A robot arm's shoulder has a service opening through which a cable plug is passed during assembly. Design its closure.

- The opening is 42 mm in diameter, in a cast aluminium wall 4 mm thick.
- Around it is a flat, painted face 64 mm in diameter. Beyond that the casting rounds away, so the closure must stay on the flat.
- Three M3 threads go through the wall on a 52 mm circle, at 90°, 210° and 330°.
- It is opened only for service, with a hand tool, and must find its own place when put back.
- People touch the arm: no sharp edges, no standing screw heads, and a thumb may press with 100 N in the middle.
- White, to match the arm. Dry indoor air.
- 100 a year.

At 100 a year a small round cap with a hollow spigot suits printing from PA12 powder, with no mould. It is then sanded and painted white.

The cap is 62 mm across, inside the 64 mm flat, with a 4 mm rounded edge. A spigot 41 mm in diameter and 3 mm long enters the opening with 0.5 mm of play a side, which allows for the print's tolerance and the paint.

The rim is 4.5 mm thick, so the screw heads sink 2.5 mm and stay below the surface, with 2 mm of nylon under them. They must be button heads (ISO 7380), 1.65 mm high: an M3 cap head is 3 mm high and would stand out by 0.5 mm. An M3 × 6 screw then uses the whole 4 mm of thread in the wall.

The middle is hollowed to a 2 mm skin over a 38 mm span. A thumb 10 mm wide pressing with 100 N gives about 3 × 100 / (2π × 2²) × 1.4 × ln(19/5) = 22 MPa, about half of what the nylon bears.

The model, in CadQuery:

```python
"""Shoulder lid."""

import cadquery as cq

CLEAR = {2: 2.4, 2.5: 2.9, 3: 3.4, 4: 4.5, 5: 5.5, 6: 6.6, 8: 9}  # ISO 273 clearance holes
COUNTERBORE = {3: 6.5, 4: 8, 5: 10, 6: 11, 8: 15}
LEAD_IN = 0.5
PRINT_PLAY = 0.5  # a side, where a printed piece fits
LID_D = 62
LID_HOLE = 42
LID_PCD = 52

result = (
    cq.Workplane("XZ")
    .moveTo(0, -4.5)
    .lineTo(LID_D / 2 - 4, -4.5)
    .tangentArcPoint((LID_D / 2, -4.5 + 4), relative=False)
    .lineTo(LID_D / 2, 0)
    .lineTo(LID_HOLE / 2 - PRINT_PLAY, 0)
    .lineTo(LID_HOLE / 2 - PRINT_PLAY, 3 - LEAD_IN)
    .lineTo(LID_HOLE / 2 - PRINT_PLAY - LEAD_IN, 3)
    .lineTo(LID_HOLE / 2 - 2, 3)
    .lineTo(LID_HOLE / 2 - 2, -2.5)
    .lineTo(0, -2.5)
    .close()
    .revolve(360, (0, 0), (0, 1))
    .faces("<Z")
    .workplane(origin=(0, 0, 0))
    .polarArray(LID_PCD / 2, -90, 360, 3)
    .cboreHole(CLEAR[3], COUNTERBORE[3], 2.5)
)
```
